Needed: 1,600 housings a year for the drives at a robot's hip roll and knee, four to a robot, all alike. The drive slides into a 100 mm sleeve with a 5 mm wall, and radial M5 screws hold it; with the output face as z = 0 and the drive toward −z, the hip has four screws at z = −22, and the knee has three there and three at −58, all on a 45° grid that starts at 22.5°. Inside, an 80 mm reducer with four half-round 4 mm keys, at 45°, 135°, 225° and 315°, comes from the front and steps down to 76 mm at −28.5. The output's crossed roller bearing, 80 mm outside and 13 mm wide, follows it into the same bore and lies from −18 to −5, under a clamp ring at −6 with eight M4 on 90 mm, on the same grid. A stator of 85 × 20 mm, its front at −37.5, comes from behind, before an end shield at −65.5 with four M3 on 92.5 mm, at the same angles as the keys. Peak torque is 313 N m.

One housing has to suit two sleeves on both sides of the robot. So I give it two full rows of eight radial M5 threads, at −22 and −58, and each sleeve uses those that it needs. The hip uses fewest: 313 / 0.05 / 4 = 1.6 kN on each screw, or about 110 MPa in shear.

The piece is turned from 7075-T6 bar in two chuckings, then drilled, with the radial holes in a jig. The four key grooves are milled from the front, since a drill would run off into the open bore. The outside is 99.9 mm, which slides into the sleeve. The front threads go right through the 10 mm wall, and the reducer closes them inside. They lie under the clamp ring's M4 threads at the same angles, with 3.5 mm of metal between the holes.

A rib stops the reducer at −28.5, and four grooves hold its keys. Between the two rows the outside drops to 89 mm. That leaves 2 mm over the stator and saves weight where no screw needs the metal.

The model, in FreeCAD:

```python
"""Large housing."""

import math
import FreeCAD as App
import Part
from FreeCAD import Vector

PITCH = {3: 0.5, 4: 0.7}  # ISO metric coarse
LEAD = 0.4  # lead-in on bores, spigots and shaft ends
BOND, SLIDE = 0.05, 0.1  # play of a bonded seat, and of a large one that is slid in
SEAL_W = 4
NIP, RIB_STEP, KEY_D = 0.1, 4, 4  # the clamp ring's gap to the housing; the step that the reducer sits on; its half-round keys
COLLAR_Z, REAR_COLLAR_Z = -22, -58  # radial M5 that hold a large drive in its link
COLLAR_ANGLES = tuple(22.5 + 45 * k for k in range(8))
REAR_ANGLES = (45, 135, 225, 315)

d = 100  # housing
proud = 1  # output face ahead of the clamp ring
motor = (85, 20, 31, 63, 51, 2.2)  # stator outside, stack, length over windings, stator bore, rotor bore, bare rim
roller = (50, 80, 13, 64.3)  # crossed roller bearing: bore, outside, width, rollers' circle
gear = (80, 13)  # reducer: outside, length ahead of the windings
clamp = (90, 4, 10, COLLAR_ANGLES)  # clamp ring: bolt circle, screw, length, angles
rear = (92.5, 3)  # bolt circle, screw

body = d - SLIDE
front = -proud
roller_front = front - SEAL_W
clamp_back = roller_front - 1
face = clamp_back - NIP
gear_front = roller_front - roller[2]
gear_back = gear_front - gear[1]
rib = gear_back + 2.5
overhang = (motor[2] - motor[1]) / 2
stack_front = gear_back - 1 - overhang
stack_back = stack_front - motor[1]
back = stack_back - overhang - 2.5

UP = Vector(0, 0, 1)
DOWN = Vector(0, 0, -1)


def polar(radius, angle, z=0):
    return Vector(radius * math.cos(math.radians(angle)), radius * math.sin(math.radians(angle)), z)


def circle_of(pcd, angles, z=0, flip=False):
    """Points on a bolt circle, each with its outward direction; flip turns that over."""
    return [(polar(pcd / 2, a, z), DOWN if flip else UP) for a in angles]


def round_about(d, angles, z=0):
    """Points on the rim of a cylinder, looking outward."""
    return [(polar(d / 2, a, z), polar(1, a)) for a in angles]


def lifted(spots, by):
    return [(point + axis * by, axis) for point, axis in spots]


def turned(profile):
    """Revolves a half section of points (diameter, z) about z."""
    points = [Vector(p[0] / 2, 0, p[1]) for p in profile]
    section = Part.Face(Part.makePolygon(points + points[:1]))
    return section.revolve(Vector(0, 0, 0), UP, 360)


def drill(spots, d, depth):
    """Cylinders from each point into the part."""
    return [Part.makeCylinder(d / 2, depth, point, axis * -1) for point, axis in spots]


def tap(spots, size, depth):
    """Blind tapped holes; the core drill runs two pitches deeper."""
    core = round((size - PITCH[size]) * 20) / 20
    return drill(lifted(spots, 0.5), size, depth + 0.5) + drill(spots, core, depth + 2 * PITCH[size])


# The reducer goes in from the front onto a rib, keyed in four grooves; the stator from behind.
stator, winding = motor[0] + BOND, motor[0] - 2 * motor[5] + 0.6
seat, ledge = gear[0], gear[0] - RIB_STEP + 0.4
waist_d, waist_front, waist_back = motor[0] + 4, COLLAR_Z - 7, REAR_COLLAR_Z + 5

housing = turned([
    (seat + 2 * LEAD, face), (body - 2 * LEAD, face), (body, face - LEAD),
    (body, waist_front), (waist_d, waist_front), (waist_d, waist_back), (body, waist_back),
    (body, back + LEAD), (body - 2 * LEAD, back),
    (stator + 2 * LEAD, back), (stator, back + LEAD), (stator, stack_front),
    (winding, stack_front), (winding, gear_back - 0.5),
    (ledge, gear_back - 0.5), (ledge, rib), (seat, rib), (seat, face - LEAD),
])
housing = housing.rotated(Vector(0, 0, 0), UP, REAR_ANGLES[0])  # puts the bore's seam in a key groove

holes = drill(circle_of(gear[0], REAR_ANGLES, face), KEY_D + BOND, face - rib)
holes += tap(circle_of(clamp[0], clamp[3], face), clamp[1], clamp[2] - 1.5)
holes += tap(circle_of(rear[0], REAR_ANGLES, back, flip=True), rear[1], 7.5)
holes += drill(lifted(round_about(d, COLLAR_ANGLES, COLLAR_Z), 0.5), 5, 11.5)  # tapped through, into the reducer's seat
holes += drill(lifted(round_about(d, COLLAR_ANGLES, REAR_COLLAR_Z), 0.5), 5, 9)

result = housing.cut(holes).removeSplitter()
Part.show(result)
```
